Bench cushions in a van slide about unless something holds them down, and they must still come off by hand for washing. This part closes the underside of the seat cushion's cover.

- The sewn cover is open below: 950 x 715 mm outside, corners of 30 mm radius, cloth 1 mm thick. The seam needs 10 mm of allowance and should not show.
- The deck below carries two strips of hook tape, 25 mm wide and 575 mm long. They run across the bench, 255 mm to one side of the cushion's middle and 219 mm to the other.
- Users put the cushion back by eye, so it may land some centimetres off.
- People of 80 kg sit down on it and shift about; the underside can meet condensation.
- Two cushions per bench, 600 linings a year.

If the lining itself is loop cloth, the deck's hook tapes grip wherever the cushion lands. Sewn-on loop strips would have to meet 25 mm tapes, which a cushion replaced by eye will often miss.

The lining is one flat panel of 1 mm cloth, laser-cut and sewn to the cover. All round it has a 10 mm seam allowance that turns up inside the cover, so the seam lies at the lower edge with its raw edges hidden.

The allowance runs on round the corners at 29 mm radius, which is the cover's inside radius there. With an allowance on the straight sides only, and a flat part with corners of 26 mm radius on the same centres, the lining would end 3 mm short of the cover along an arc of about 45 mm. There would be no cloth to sew, and the cover would stay open at its four corners.

Round each corner the allowance's edge is about 59 mm long in the flat cloth, but has only 45 mm of room once it is turned up. Five V-notches, 7 mm deep and 5 mm wide, take up the 14 mm between them, so the cloth doesn't bunch up. They end 3 mm from the seam, and each still stands about 2 mm open when the lining is sewn in, which is how the model shows them.

The model, in CadQuery:

```python
"""Seat lining. Closes the cover underneath, its seam allowance turned in; it is loop cloth, which the deck's hook tapes grip."""

import cadquery as cq

CLOTH = 1
CUSHION_L = 950
SEAT_W = 715
SEAT_R = 30
SEAM_ALLOWANCE = 10
NOTCH_DEPTH = 7
NOTCH_W = 2  # as it stands when sewn in; 5 in the flat cloth


def folded(length, width, corner_r, height, thickness):
    """A sheet turned up all round, bent at one thickness inside."""
    centered = (True, True, False)
    outside = (
        cq.Workplane("XY")
        .box(length, width, height, centered=centered)
        .edges("|Z")
        .fillet(corner_r)
        .faces("<Z")
        .edges()
        .fillet(2 * thickness)
    )
    inside = (
        cq.Workplane("XY", origin=(0, 0, thickness))
        .box(length - 2 * thickness, width - 2 * thickness, height, centered=centered)
        .edges("|Z")
        .fillet(corner_r - thickness)
        .faces("<Z")
        .edges()
        .fillet(thickness)
    )
    return outside.cut(inside)


lining = folded(CUSHION_L - 2 * CLOTH, SEAT_W - 2 * CLOTH, SEAT_R - CLOTH, SEAM_ALLOWANCE, CLOTH)

# Five notches round each corner let the allowance turn up without bunching
notch = (
    cq.Workplane("YZ")
    .polyline([
        (-NOTCH_W / 2, SEAM_ALLOWANCE),
        (0, SEAM_ALLOWANCE - NOTCH_DEPTH),
        (NOTCH_W / 2, SEAM_ALLOWANCE),
    ])
    .close()
    .extrude(SEAT_R)
)
x, y = CUSHION_L / 2 - SEAT_R, SEAT_W / 2 - SEAT_R
for turn, centre in ((0, (x, y, 0)), (90, (-x, y, 0)), (180, (-x, -y, 0)), (270, (x, -y, 0))):
    for angle in range(9, 90, 18):
        lining = lining.cut(notch.rotate((0, 0, 0), (0, 0, 1), turn + angle).translate(centre))

result = lining
```
